On our mask aligner the stage's X scanning slide is locked by hand. A post bends this spring, and the spring presses a brass pad on the saddle below with 200 N. When the post is released, the pad must lift clear.

Datum: x and y from the stage's centre, z up from the saddle's face. The spring lies in a pocket in the underside of the stage floor, x -86 to -7.5, y -88 to -69.5. The pocket's ceiling is at z 3.5, and at 4.0 ahead of x -28. Behind that line it is the seat, tapped M3 at x -23 and -13, y -75. The post's tip comes down at (-81, -83) and travels 1 mm at most. The pad is a screw, M4 x 5, at (-66, -78.75), set 0.1 off the saddle from above through a 9.5 hole in the floor.

Clean room; no plating that could flake. 40 a year.

This is a leaf spring held behind x -28, with the pad 38 mm and the post 53 mm from its root. I fill the pocket with 0.5 mm to spare all round, 77.5 x 17.5, and make it 2 thick. Then about 133 N at the post gives 200 N at the pad, for some 0.35 mm of post travel.

The highest bending is at the pad: 133 × 15 = 2,000 N mm. Through the M4 bore 13.5 mm of width remains, so even without its boss the section sees 2,000 / (13.5 × 2² / 6) = 220 MPa. Aged 17-4PH takes three times that, and reaches its yield only near the post's full 1 mm. It needs no plating and is sold hardened.

An 8 mm boss rises to 3.5 mm and gives the pad screw five turns of thread. The two M3 screws are countersunk from below, because the saddle passes close underneath.

CAD program (CadQuery, mm):

```python
"""Lock strip. x and y are from the stage's centre; z = 0 is the strip's underside, 1.5 above the saddle's face."""

import cadquery as cq

CLEARANCE = {3: 3.4, 4: 4.5, 5: 5.5, 6: 6.6, 8: 9}

LOCK_STRIP_X = (-85.5, -8)
LOCK_STRIP_Y = (-87.5, -70)
LOCK_STRIP_T = 2
LOCK_STRIP_SCREWS = [(-23, -75), (-13, -75)]
LOCK_PAD = (-66, sum(LOCK_STRIP_Y) / 2)
LOCK_PAD_BOSS = 8


def countersink(body, places, size):
    """For ISO 10642 heads."""
    return (
        body.faces("<Z")
        .workplane(origin=(0, 0, 0))
        .pushPoints([(x, -y) for x, y in places])  # y is flipped seen from below
        .cskHole(CLEARANCE[size], 2 * 1.12 * size, 90)
    )


top = LOCK_STRIP_T + 1.5
strip = (
    cq.Workplane("XY", origin=(LOCK_STRIP_X[0], LOCK_STRIP_Y[0], 0))
    .box(
        LOCK_STRIP_X[1] - LOCK_STRIP_X[0],
        LOCK_STRIP_Y[1] - LOCK_STRIP_Y[0],
        LOCK_STRIP_T,
        centered=False,
    )
    .edges("|Z")
    .fillet(3.2)
)
boss = cq.Workplane("XY", origin=(*LOCK_PAD, 0)).circle(LOCK_PAD_BOSS / 2).extrude(top)
strip = strip.union(boss).faces(">Z").workplane(origin=(*LOCK_PAD, top)).hole(4)
strip = countersink(strip, LOCK_STRIP_SCREWS, 3)

result = strip
```
